- Carries a locking ring on the rim of a vessel's flange while the ring is open and turning. Four share about 5.2 kN.
- The flange's rim has a radius of 885 mm. The groove in it is 26.2 wide, with its floor at 872.
- The ring offers a flat pad at radius 886.5, with a hole of 20, 26 deep, pointing outward.
- The shoe rests on the groove's lower side. Once the ring clamps, other faces take the load after 0.2 of travel, and the shoe must then be free to lift.
- It slides 174 mm each way at about 30 mm/s, greased, on stainless steel, a few times a month at most.
- Make 48 a year.

Stainless steel galls on steel, so the shoe is tin bronze, CuSn12, which slides on it with plain grease.

The pad is 60 long and 24 wide in a groove of 26.2. The 2.2 left over is far more than the 0.2 after which the clamping faces touch, so the shoe never takes part in the clamping.

It is 12.5 thick and reaches in to radius 874, 2 short of the groove's floor. About 11 of that lies over the groove's side. The corners of 3 leave 54 of its length flat, so each shoe carries 1.3 kN on some 54 x 11, which is 2.2 MPa, low enough for slow greased sliding.

A pin of 20, 22 long, holds it. It is 0.05 over the hole and is pressed in, so nothing can shake loose inside the groove. The load acts 7 from the pin's root and bends it with 1.3 kN x 7 = 9 N m, or 12 MPa.

Pin and faces are turned from bar in one piece, and the pad's outline is milled with corners of 3.

The part in OpenSCAD (millimetres):

```openscad
// Slide shoe. Greased. Four carry the open ring, at 2.2 MPa, and lift off when it clamps.
// z = 0 lies on the ring's pad, at radius 886.5, and z points outward; x runs along the groove, y across it.

$fn = 96;

SHOE_L = 60;
SHOE_W = 24;
SHOE_T = 12.5;
SHOE_CORNER = 3;
SHOE_PIN = 20;
SHOE_PIN_L = 22;
PIN_CHAMFER = 1;
eps = 0.01;

module rounded_rectangle(l, w, r) {
    offset(r = r)
        square([l - 2 * r, w - 2 * r], center = true);
}

// A pin that stands on z = 0, with its top rim chamfered; its foot sinks eps into the shoe.
module pin(d, l, c) {
    rotate_extrude()
        polygon([
            [0, -eps],
            [d / 2, -eps],
            [d / 2, l - c],
            [d / 2 - c, l],
            [0, l]
        ]);
}

module slide_shoe() {
    tight = SHOE_PIN + 0.05;
    union() {
        translate([0, 0, -SHOE_T])
            linear_extrude(height = SHOE_T)
                rounded_rectangle(SHOE_L, SHOE_W, SHOE_CORNER);
        pin(tight, SHOE_PIN_L, PIN_CHAMFER);
    }
}

slide_shoe();
```
